Three lift rods raise the head of a wafer robot. Each is driven by a bracket at its lower end, but our lathe takes only 500 mm and the rod can't be made long enough to reach it. This part fills the gap.

Measured up from the bracket's top face:
- The bracket is 20 mm thick, with a 16 mm through bore on the rod's axis.
- The rod's shoulder, 25.4 mm across, is at 85 mm. Below it the rod has a spigot 15.98 mm across and 10 mm long, with an M6 thread in its end.
- One M6 × 110 screw comes up from under the bracket, over a 4 mm washer, and must clamp all three pieces.

Rod and bracket bore must stay in line. The axial load peaks at 950 N, up or down. 450 a year.

All the surfaces are round and on one axis, so this is a turned piece. Aluminium is strong enough: the thinnest loaded section, round the socket, has π/4 × (25² − 16²) = 290 mm², and 950 N gives 3.3 N/mm². The screw's clamp loads it far more: a fully tightened M6 of class 12.9 pulls about 17 kN. Together that is 18 kN, or 62 N/mm², and 6061-T6 yields at about 240.

The lower spigot is 15.98 mm across and 19.5 mm long. It stops 0.5 mm short of the bracket's underside, so the washer pulls on the bracket and not on the spigot. The 25 mm body stands on the bracket's top face.

The upper end has a 16 mm socket 11 mm deep. The rod's 10 mm spigot centres in it without touching the floor, and its shoulder seats on the rim. A 6.6 mm hole runs through for the screw, which reaches 11 mm into the rod. Lead-in chamfers at both ends ease assembly.

CAD program (CadQuery, mm):

```python
"""Rod foot. z = 0 is the lower spigot's end, 19.5 mm below the bracket's top face.
BRACKET_Z and ROD_Z are heights in the robot, of the bracket's underside and the rod's lower end."""

import cadquery as cq

BRACKET_Z = 329
BRACKET_T = 20
SPIGOT_D = 16
CLEAR = {2.5: 2.9, 3: 3.4, 4: 4.5, 5: 5.5, 6: 6.6}

FOOT_START, ROD_Z, ROD_SPIGOT = BRACKET_Z + 0.5, 424, 10  # the rod stands on a foot, as the lathe takes only 500 mm
FOOT_L = ROD_Z + ROD_SPIGOT - FOOT_START

spigot = (
    cq.Workplane("XY")
    .circle((SPIGOT_D - 0.02) / 2)
    .extrude(BRACKET_T - 0.5)
    .faces("<Z").edges().chamfer(0.5)
)

piece = (
    cq.Workplane("XY", origin=(0, 0, BRACKET_T - 0.5))
    .circle(25 / 2)
    .extrude(FOOT_L - (BRACKET_T - 0.5))
    .faces("|Z").edges().chamfer(0.3)
    .union(spigot)
    .faces(">Z").workplane(origin=(0, 0, 0))
    .cboreHole(CLEAR[6], SPIGOT_D, ROD_SPIGOT + 1)
    .faces(">Z").edges(cq.selectors.RadiusNthSelector(0)).chamfer(0.6)
)

result = piece
```
